The magnets in a propeller hub must be kept from the sea water that runs between them and a fixed can. Design the inner wall of their chamber. It turns with the hub.

In stations, mm, rising toward the hub's open mouth at 48.8: the hub's pocket is 49 in diameter and its floor, a narrow ledge round an opening 47.6 in diameter, lies at 22. A steel ring with the magnets will stand on your part at 26. The magnets are 37 inside, from 27 to 43. The can is 35 outside, and the hub can tilt 0.08 off centre at the mouth. Epoxy is poured into the chamber from the mouth under vacuum and must not run out at the floor, nor may sea water at 8.5 MPa creep in there later.

Distance between the magnets and those inside the can costs torque. 300 a year.

Only 1 mm of radius lies between can and magnets, and it has to hold water clearance, wall and epoxy. The wall takes 0.4 mm: 35.9 inside, 36.7 outside. That leaves 0.45 mm of water, well over the 0.08 mm of tilt, and 0.15 mm for epoxy. The epoxy behind the wall supports it against the sea.

316 stainless steel stands sea water on its open faces and hardly disturbs the field. In the tight gap at the flange's rim it can pit where sea water stands, so the hub is to be rinsed with fresh water after each dive. The liner turns with its magnets, so their field causes no eddy currents in it.

At the floor a 4 mm flange, 48.95 across, fills the pocket and makes a flat seat for the steel ring. A groove in its rim, 2 mm wide, takes a 1.5 mm O-ring squeezed by a fifth, which stops both epoxy and sea. A 0.4 mm radius joins flange and tube.

Flange, groove and bore are turned first. The thin tube is then finished in light cuts on a plug.

The model, in CadQuery:

```python
"""Liner."""

import cadquery as cq

RUN = 0.05
GROOVE_W = 2
GROOVE_DEPTH = 1.2
HUB_END_Z = 48.8  # the hub's open mouth, where the tube ends
POCKET_D = 49
POCKET_Z = 22
MAGNET_Z = 27
LINER_BORE, LINER_D = 35.9, 36.7
IRON_OVERHANG = 1
IRON_Z = MAGNET_Z - IRON_OVERHANG

FLANGE_D = POCKET_D - RUN
LINER_GROOVE_Z = (POCKET_Z + IRON_Z - GROOVE_W) / 2

liner = (
    cq.Workplane("XZ")
    .moveTo(LINER_BORE / 2 + 0.5, POCKET_Z)
    .lineTo(FLANGE_D / 2 - 0.3, POCKET_Z)
    .line(0.3, 0.3)
    .lineTo(FLANGE_D / 2, IRON_Z)
    .lineTo(LINER_D / 2 + 0.4, IRON_Z)
    .tangentArcPoint((-0.4, 0.4), relative=True)
    .lineTo(LINER_D / 2, HUB_END_Z - 0.2)
    .line(-0.2, 0.2)
    .lineTo(LINER_BORE / 2, HUB_END_Z)
    .lineTo(LINER_BORE / 2, POCKET_Z + 0.5)
    .close()
    .revolve(360, (0, 0, 0), (0, 1, 0))
)

groove = (
    cq.Workplane("XY", origin=(0, 0, LINER_GROOVE_Z))
    .circle(POCKET_D / 2)
    .circle(POCKET_D / 2 - GROOVE_DEPTH)
    .extrude(GROOVE_W)
)

result = liner.cut(groove)
```
